A hollow motor shaft turning at 1600 rpm needs a removable mount for its encoder magnet. Distances are measured rearward from the brake hub's rear face.

- Shaft: plain Ø19 to 4 mm, then M19 × 0.5 to its end at 7.5 mm.
- Magnet ring: bore Ø20.04, outside Ø34.5, 2 mm thick. Its rear face belongs 2.7 mm behind the brake's back, within 0.05 mm, and must run true. The brake's back is nominally at 7.5 mm, which puts the magnet's face at 10.2 mm; the encoder's read head stands 0.4 mm behind that.
- The mount also holds brake hub and shaft bearing against a shoulder further forward. A shim, nominally 1 mm and chosen at assembly between 0.4 and 1.6 mm, goes against the brake hub.
- A tube of Ø16 turns separately through the middle.
- Round the shaft the brake's back is open to Ø33. The brake is drawn off rearward for service, and the magnet ring won't pass it.

Yearly need: 24.

One screwed-on piece can do both jobs: clamp the stack on the shaft and carry the magnet. When it is unscrewed, the magnet goes with it and the brake is free.

A thread doesn't centre well, so the first 4 mm of the bore is a plain pilot, Ø19.02 on the Ø19 shaft. The M19 × 0.5 thread follows.

The pilot is as deep as the shaft is plain, for the sake of shims under 1 mm. With a pilot of 3 mm and the thinnest shim, 0.4 mm, the mount's thread would have to run 0.6 mm on to the plain shaft, and would jam before it clamps. With 4 mm it stays on the shaft's thread: 2.5 mm engages at the nominal shim, and 1.9 mm, nearly four turns, with the thickest.

The body is Ø25, well inside the brake's opening. At its rear a nose, Ø20 × 2 mm, centres the magnet ring, which is bonded against the shoulder. The nose's bore is Ø18.5 and clears the tube by 1.25 mm all round. Its wall is then only 0.75 mm, so I use 7075.

A slot across the nose, 3 mm wide and 1.5 mm deep, takes a face key for tightening. The shim brings the magnet's face to its place.

Shim face, pilot and thread are turned in one chucking. The magnet's shoulder follows from soft jaws, bored in place so that it runs true with them.

CAD program (FreeCAD, mm):

```python
"""Ring carrier. The motor's magnet ring is bonded against its shoulder. It screws on the shaft with a face key, and draws shim, brake hub and rear bearing against the shaft's shoulder.
The ring's face is gauged from the brake's back, and the shim chosen to bring the head's gap within 0.05; unscrewed, it lets the brake come off.
z points rearward, and the brake hub's rear face is at z = 55.5."""

import FreeCAD as App
import Part
from FreeCAD import Vector

BREAK = 0.3
FIT = 0.01
SHAFT_THREAD = 19
SHAFT_PITCH = 0.5
SHAFT_THREAD_Z = 59.5
BRAKE_END = 63
BRAKE_HUB_END = 55.5
SPACER_H = 4
BOARD_Z = BRAKE_END + SPACER_H
RING_T = 2
HEAD_H = 0.9
HEAD_GAP = 0.4
MOTOR_RING_FACE = BOARD_Z - HEAD_H - HEAD_GAP
MOTOR_RING_BORE, CARRIER_D, CARRIER_SHIM, CARRIER_SLOT_W, CARRIER_SLOT_DEPTH = 20, 25, 1, 3, 1.5


def corners(profile):
    """(radius, z) of a turned profile of (diameter, z); a third number chamfers that corner."""
    points, out = [Vector(p[0] / 2, 0, p[1]) for p in profile], []
    for i, p in enumerate(profile):
        here = points[i]
        out += [here + (points[j % len(points)] - here).normalize() * p[2] for j in (i - 1, i + 1)] if len(p) > 2 else [here]
    return out


def half_section(profile):
    points = corners(profile)
    return Part.Face(Part.makePolygon(points + points[:1]))


CARRIER_Z, MOTOR_RING_Z, CARRIER_PILOT, CARRIER_CORE = BRAKE_HUB_END + CARRIER_SHIM, MOTOR_RING_FACE - RING_T, SHAFT_THREAD + 2 * FIT, SHAFT_THREAD - SHAFT_PITCH
CARRIER_THREAD_Z = SHAFT_THREAD_Z + CARRIER_SHIM  # the pilot is as deep as the shaft is plain, so that the thread clears the plain shaft with any shim
CARRIER_OUTSIDE = [(CARRIER_PILOT, CARRIER_THREAD_Z), (CARRIER_PILOT, CARRIER_Z, BREAK), (CARRIER_D, CARRIER_Z, BREAK), (CARRIER_D, MOTOR_RING_Z), (MOTOR_RING_BORE, MOTOR_RING_Z),
                   (MOTOR_RING_BORE, MOTOR_RING_FACE, BREAK), (CARRIER_CORE, MOTOR_RING_FACE)]
RING_CARRIER = [*CARRIER_OUTSIDE, (CARRIER_CORE, MOTOR_RING_Z), (SHAFT_THREAD, MOTOR_RING_Z), (SHAFT_THREAD, CARRIER_THREAD_Z)]


def carrier_slots():
    return Part.makeBox(CARRIER_D, CARRIER_SLOT_W, CARRIER_SLOT_DEPTH,
                        Vector(-CARRIER_D / 2, -CARRIER_SLOT_W / 2, MOTOR_RING_FACE - CARRIER_SLOT_DEPTH))


carrier = half_section(RING_CARRIER).revolve(Vector(0, 0, 0), Vector(0, 0, 1), 360)
carrier = carrier.cut(carrier_slots())

result = carrier
Part.show(result)
```
